We need the two long members that run fore and aft beside the tank of a spraying drone; 1,200 a year. Measure from the member's middle.

- Two cross members, 15 wide and 30 mm high, are welded to its inner face at ±108 mm.
- Arm brackets, up to 30 mm high, are welded to its outer face from 100 to 150 mm at both ends. That face lies 20 mm from the inner one.
- M5 bolts pass down its centre line at ±165 and ±189 mm and clamp moulded frames to it.
- Near ±143 mm, three 7.5 mm leads and one 3.5 mm lead (fewer on the right) enter from above and run inside to the other end.
- The tank's shoulder rests on the top: 140 N over both members.

At full thrust the arms bend it upward with 70 N m at mid-length. It gets wet with pesticide.

The leads have to run inside, so this is a box section: 20 x 30 mm to match the parts welded to it, with 2 mm walls. Its section modulus is about 1,440 mm³, so 70 N m gives 49 MPa at mid-length, where there are no holes. That is low for 6061-T6, even welded, if it is aged afterwards.

It is sawn to 396 mm, which leaves 9 mm beyond the centre of each last bolt.

A bolt would crush a hollow beam. The four bolt holes are therefore 5.5 mm in the lower wall but 8.2 mm in the upper one, so that a spacer can drop in and stand on the lower wall.

The leads enter through two slots of 16 x 30 mm with round corners. They take the full inside width, but only in the top wall. The lower wall stays whole there, and the welded arm bracket backs most of the slot's length.

The part in FreeCAD (millimetres):

```python
"""Side beam."""

import FreeCAD as App
import Part
from FreeCAD import Vector

BEAM_W = 20
BEAM_H = 30
BEAM_T = 2
BEAM_L = 396
BEAM_BOLTS, BEAM_SLOT = (165, 189), (128, 158, 16)
SLEEVE = (5.3, 8, BEAM_H - BEAM_T)


def pin(at, d, z0, z1):
    return Part.makeCylinder(d / 2, z1 - z0, Vector(*at, z0))


BEAM_SLOTS, BEAM_SLOT_SIZE = [(0, s * (BEAM_SLOT[0] + BEAM_SLOT[1]) / 2) for s in (1, -1)], (BEAM_SLOT[2], BEAM_SLOT[1] - BEAM_SLOT[0], 7.5)

beam = Part.makeBox(BEAM_W, BEAM_L, BEAM_H, Vector(-BEAM_W / 2, -BEAM_L / 2, -BEAM_H / 2))
inner_w, inner_h = BEAM_W - 2 * BEAM_T, BEAM_H - 2 * BEAM_T
beam = beam.cut(Part.makeBox(inner_w, BEAM_L + 2, inner_h, Vector(-inner_w / 2, -BEAM_L / 2 - 1, -inner_h / 2)))

bolts = [(0, s * y) for s in (1, -1) for y in BEAM_BOLTS]
for at in bolts:
    beam = beam.cut(pin(at, 5.5, -BEAM_H, BEAM_H))
    beam = beam.cut(pin(at, SLEEVE[1] + 0.2, 0, BEAM_H))

slot_w, slot_l, slot_r = BEAM_SLOT_SIZE
for x, y in BEAM_SLOTS:
    slot = Part.makeBox(slot_w, slot_l, BEAM_H, Vector(x - slot_w / 2, y - slot_l / 2, 0))
    upright = [e for e in slot.Edges if e.BoundBox.ZLength > BEAM_H / 2]
    beam = beam.cut(slot.makeFillet(slot_r, upright))

result = beam.removeSplitter()
Part.show(result)
```
